- Closes a 7 g drone camera at the rear and hangs it under the craft. Datum: middle of the case's seam, lens toward -y, z up; mm.
- Front half: outline 24.8 x 20, corners 2.4, walls 1, at y = 0. Screw bosses end at y = -4.5, x = ±7.4, z = 5.2, for 1.4 x 4 tapping screws.
- Video board: 21.6 x 0.8, top at z = -5.1, rear edge at y = 9.9, about 0.9 W of heat.
- Lead's plug: 5.6 across, through the -x side at y = 0, z = -2.7.
- Craft: belly at z = 14, side rails at x = ±10.1. Lips reach inward 2 (+x) and 1.2 (-x), at y = -4.5 to 2 and 12.9 to 19.4, tops rising from z = 12.4 to 12.6; stops at y = 19.4. A spring tongue on the centreline, underside at z = 11.8, has a square barb 0.7 deep facing rearward at y = 6.95.
- Goes on from the front by hand, one way round. Landings pull down with 3 N.
- 100,000 a year.

Hanging the camera and closing it are one job here: the runners are moulded onto the roof of this half, in ABS, so the joint between the halves carries only the front half and what it holds.

Two runners 23.5 mm long rest on all four lips, reaching over the front half and out behind the case. Their flanges are 1.4 mm thick and taper to the rear, as the lips do, which gives both draft and an easy start. The stems follow the unequal lips, so the camera cannot go on backwards. The runners end 0.4 mm short of the stops, which lets the camera go far enough for the barb to drop.

A post on the roof has its face at y = 7 and its top at z = 12.15. It lifts the tongue by 0.35 mm, so the spring always presses the runners onto the lips.

Slots in back, roof and floor let air past the board, whose edges sit in grooves. Deep wells bring the screw heads forward, so 4 mm screws reach the front half's bosses. Four ribs reach over the seam and line up the halves.

The model, in FreeCAD:

```python
"""Camera back."""

import FreeCAD as App
import Part
from FreeCAD import Vector
from math import cos, radians, sin, tan

SIDES = (1, -1)
SEAM = 38  # of the airframe's shells, above the floor; belly, runners and tongue are measured from its middle, 7 behind and 22.7 above the case's datum
WALL = 1
RIB = 1
DRAFT = 1
RIB_DRAFT = 0.75
PLAY = 0.2  # between moulded pieces that move on each other
BELLY = 8.7
RAIL_X = 10.1
RUNNER_FROM, RUNNER_TO, RUNNER_T, RUNNER_DRAFT = -11.5, 12, 1.4, 0.55
RUNNER_TOP = -BELLY - PLAY
LIP_WIDTHS = {1: 2, -1: 1.2}  # unequal, so that the camera goes on one way round only
LEAD_IN, LEAD_IN_L = 0.6, 1.5
TONGUE_PRELOAD = 0.35
CATCH_Y = 0
TONGUE_FOOT = -10.9
POST_W, POST_L = 3, 1.8
CLEAR_D = 1.6
WELL_D = 3.1
PCB_T = 0.8
CAMERA_AT = (0, -7, 15.3)
CAMERA_W, CAMERA_H, CAMERA_R, CAMERA_EDGE_R = 24.8, 20, 2.4, 1.3
CAMERA_BACK = 11
CAMERA_SCREWS = [(side * 7.4, 5.2) for side in SIDES]
CAMERA_BOSS_Y = -4.5
CAMERA_VENT_W, CAMERA_VENT_PITCH = 1.4, 2.6
BACK_VENTS = ((5, -1.5, 5), (3, 4.6, 4.6))  # slots in a row, its height and their length
ROOF_VENTS, FLOOR_VENTS, VENT_REACH = (2.9, 5.3), (2.9, 5.3, 7.7), 8  # either side of the middle
VIDEO_W = 21.6
VIDEO_TOP = -5.1
VIDEO_PLAY, VIDEO_GROOVE_L = 0.04, 5.5  # at each side, so that the case takes the jack's push
JACK_Z = -2.7
JACK_PLUG_D = 5.6
CAMERA_RISE = CAMERA_AT[2] - SEAM
POST_TOP = TONGUE_FOOT + TONGUE_PRELOAD - CAMERA_RISE


def slope(degrees):
    return tan(radians(degrees))


def placed(shape, position, turn):
    return shape.transformed(App.Placement(Vector(*position), turn).toMatrix())


def polygon_face(points):
    return Part.Face(Part.makePolygon(points + points[:1]))


def side_prism(outline, reach):
    """An outline of (y, z) points, extruded this far to either side of the middle."""
    return polygon_face([Vector(-reach, y, z) for y, z in outline]).extrude(Vector(2 * reach, 0, 0))


def rounded_rectangle(width, height, radius, y):
    """A wire across the y axis, centred on it."""
    x, z = width / 2 - radius, height / 2 - radius
    corners = []
    for quarter, (cx, cz) in enumerate(((x, z), (-x, z), (-x, -z), (x, -z))):
        angles = [radians(90 * quarter + a) for a in (0, 45, 90)]
        corners.append([Vector(cx + radius * cos(a), y, cz + radius * sin(a)) for a in angles])
    edges = []
    for i, corner in enumerate(corners):
        edges.append(Part.Arc(*corner).toShape())
        edges.append(Part.LineSegment(corner[2], corners[(i + 1) % 4][0]).toShape())
    return Part.Wire(edges)


def camera_box(length, wall=0):
    """One half of the camera's case, drafted from the seam along -y (negative length: along +y)."""
    width, height, radius = CAMERA_W - 2 * wall, CAMERA_H - 2 * wall, CAMERA_R - wall
    depth = abs(length) - wall
    inset = depth * slope(DRAFT)
    end = -depth if length > 0 else depth
    box = Part.makeLoft([
        rounded_rectangle(width, height, radius, 0),
        rounded_rectangle(width - 2 * inset, height - 2 * inset, radius - inset, end),
    ], True, True)
    return box.makeFillet(CAMERA_EDGE_R - wall, [e for e in box.Edges if abs(e.CenterOfMass.y - end) < 1e-4])


def drafted(length, width, height, draft=RIB_DRAFT):
    """A rib or block that stands on z = 0 and narrows toward its free end; a negative height hangs down."""
    x, z, inset = length / 2, width / 2, abs(height) * slope(draft)
    block = Part.makeWedge(-x, 0, -z, -z + inset, -x + inset, x, abs(height), z, z - inset, x - inset)
    return block.rotated(Vector(0, 0, 0), Vector(1, 0, 0), 90 if height > 0 else -90)


def boss(diameter, height, draft=RIB_DRAFT):
    """A round post on z = 0 with this diameter at its free end; a negative height hangs down."""
    root, tip = diameter / 2 + abs(height) * slope(draft), diameter / 2
    return Part.makeCone(root, tip, abs(height), Vector(0, 0, 0), Vector(0, 0, height))


def runner_taper(y):
    """How far each face of a runner has drawn in at y."""
    return (y - RUNNER_FROM) * slope(RUNNER_DRAFT)


FORWARD, BACKWARD = App.Rotation(Vector(1, 0, 0), 90), App.Rotation(Vector(1, 0, 0), -90)  # turn a feature's z onto -y or +y
JACK_FACE = -VIDEO_W / 2 - 0.5


def board_rails(root, tip):
    """Two grooves for the edges of the video board, from an end wall at y = root to y = tip"""
    turn, middle = (BACKWARD if tip > root else FORWARD), VIDEO_TOP - PCB_T / 2
    rails = []
    for side in SIDES:
        for level in SIDES:
            rail = drafted(1.8, RIB + 0.12, abs(tip - root))
            rails.append(placed(rail, (side * (VIDEO_W / 2 + 0.1), root, middle + level * (0.5 + RIB / 2)), turn))
        floor = drafted(1, 2, abs(tip - root) - 0.6)  # their floors locate it sideways
        rails.append(placed(floor, (side * (VIDEO_W / 2 + VIDEO_PLAY + 0.5), root, middle), turn))
    return rails


def jack_hole():
    return Part.makeCylinder(JACK_PLUG_D / 2 + PLAY + 0.05, 3, Vector(JACK_FACE + 0.5, 0, JACK_Z), Vector(-1, 0, 0))


def camera_wells():
    """For the heads of the camera's screws"""
    return [placed(boss(WELL_D, CAMERA_BACK - CAMERA_BOSS_Y - WALL), (x, CAMERA_BACK, z), FORWARD) for x, z in CAMERA_SCREWS]


def runner_section(side, y, lead=0):
    """A stem with an outward flange, at y of the airframe; lead draws in the flange's edge and underside."""
    taper, top, stem = runner_taper(y), RUNNER_TOP - CAMERA_RISE, RAIL_X - LIP_WIDTHS[side] - PLAY
    edge, under, foot = RAIL_X - PLAY - taper - lead, top - RUNNER_T + taper + lead / 2, CAMERA_H / 2 - WALL
    outline = [(stem - RUNNER_T + taper, foot), (stem - taper - lead / 3, foot), (stem - taper - lead / 3, under), (edge, under), (edge, top - taper), (stem - RUNNER_T + taper, top - taper)]
    return [Vector(side * x, y - CAMERA_AT[1], z) for x, z in outline]


def runner_side():
    """The runners from the side: they stand on the roof of the back half, and reach out before and behind it."""
    front, rear, roof = RUNNER_FROM - CAMERA_AT[1], RUNNER_TO - CAMERA_AT[1], CAMERA_H / 2
    heel = CAMERA_BACK - CAMERA_EDGE_R
    return [(front, roof + 1.2), (0, roof + 0.2), (0, roof - 0.7), (heel, roof - 0.7), (rear, roof + 2), (rear, roof + 6), (front, roof + 6)]


def runners():
    pair = []
    for side in SIDES:
        sections = [runner_section(side, RUNNER_FROM), runner_section(side, RUNNER_TO - LEAD_IN_L), runner_section(side, RUNNER_TO, LEAD_IN)]
        faces = [polygon_face(sections[0]), polygon_face(sections[-1])]
        for near, far in zip(sections, sections[1:]):
            for i in range(len(near)):
                faces.append(polygon_face([near[i - 1], near[i], far[i], far[i - 1]]))
        runner = Part.makeSolid(Part.makeShell(faces))
        pair.append(runner.common(side_prism(runner_side(), CAMERA_W)))
    return pair


def catch_post():
    """A low strip runs back along the roof from the seam, and ends in the post that the tongue presses on and catches"""
    face, roof, top = CATCH_Y - CAMERA_AT[1], CAMERA_H / 2, POST_TOP
    rear = face + POST_L
    outline = [(0, roof - 0.5), (rear + 0.8, roof - 0.5), (rear, top - 0.4), (rear - 0.5, top - 0.03), (face, top), (face, roof + 0.3), (0, roof + 0.2)]
    return side_prism(outline, POST_W).common(placed(drafted(POST_W, 10, CAMERA_BACK), (0, 0, roof), BACKWARD))


def seam_vents():
    """Slots from the seam in floor and roof: air passes round the video board, and the rotors blow through them"""
    places = [(side * x, level * (CAMERA_H - WALL) / 2) for level, row in ((1, ROOF_VENTS), (-1, FLOOR_VENTS)) for x in row for side in SIDES]
    return [placed(drafted(CAMERA_VENT_W, WALL + 0.7, VENT_REACH), (x, 0, z), BACKWARD) for x, z in places]


def back_vent(x, z, length):
    """An upright slot through the back wall, centred on x and z"""
    y, r = CAMERA_BACK, CAMERA_VENT_W / 2
    low, high = z - length / 2 + r, z + length / 2 - r
    outline = Part.Wire([
        Part.LineSegment(Vector(x + r, y, low), Vector(x + r, y, high)).toShape(),
        Part.Arc(Vector(x + r, y, high), Vector(x, y, high + r), Vector(x - r, y, high)).toShape(),
        Part.LineSegment(Vector(x - r, y, high), Vector(x - r, y, low)).toShape(),
        Part.Arc(Vector(x - r, y, low), Vector(x, y, low - r), Vector(x + r, y, low)).toShape(),
    ])
    return Part.Face(outline).extrude(Vector(0, -WALL, 0))


def make_camera_back():
    """The half under the belly, with the runners and the post that hang the camera"""
    root = CAMERA_BACK - WALL / 2
    case = camera_box(-CAMERA_BACK).multiFuse(runners() + [catch_post()]).removeSplitter()
    case = case.cut(camera_box(-CAMERA_BACK, WALL))
    case = case.cut(seam_vents())

    inside = board_rails(root, root - VIDEO_GROOVE_L)
    for x, z in CAMERA_SCREWS:
        inside.append(placed(boss(WELL_D + 2 * WALL, root - CAMERA_BOSS_Y), (x, root, z), FORWARD))
    # Ribs whose ends reach into the front half and line the two up
    inner_x, inner_z = CAMERA_W / 2 - WALL, CAMERA_H / 2 - WALL
    for x, z, turn in ((0, inner_z, 0), (0, -inner_z, 180), (inner_x, 1.5, 90), (-inner_x, 1.5, -90)):
        around = App.Rotation(Vector(0, 1, 0), turn)
        rib = placed(drafted(RIB + 0.3, 1.6, root), (0, root, -0.4), FORWARD)
        end = placed(drafted(RIB, 0.95, 1.5, 1), (0, 0, -0.62), FORWARD)
        inside += [placed(rib, (x, 0, z), around), placed(end, (x, 0, z), around)]
    case = case.multiFuse(inside).removeSplitter()

    case = case.cut(camera_wells())
    case = case.cut([Part.makeCylinder(CLEAR_D / 2, 2 * WALL, Vector(x, CAMERA_BOSS_Y, z), Vector(0, 1, 0)) for x, z in CAMERA_SCREWS])
    vents = []
    for count, height, length in BACK_VENTS:
        for i in range(count):
            vents.append(back_vent((i - (count - 1) / 2) * CAMERA_VENT_PITCH, height, length))
    case = case.cut(vents)
    case = case.cut(jack_hole())
    return case.removeSplitter()


result = make_camera_back()
Part.show(result)
```
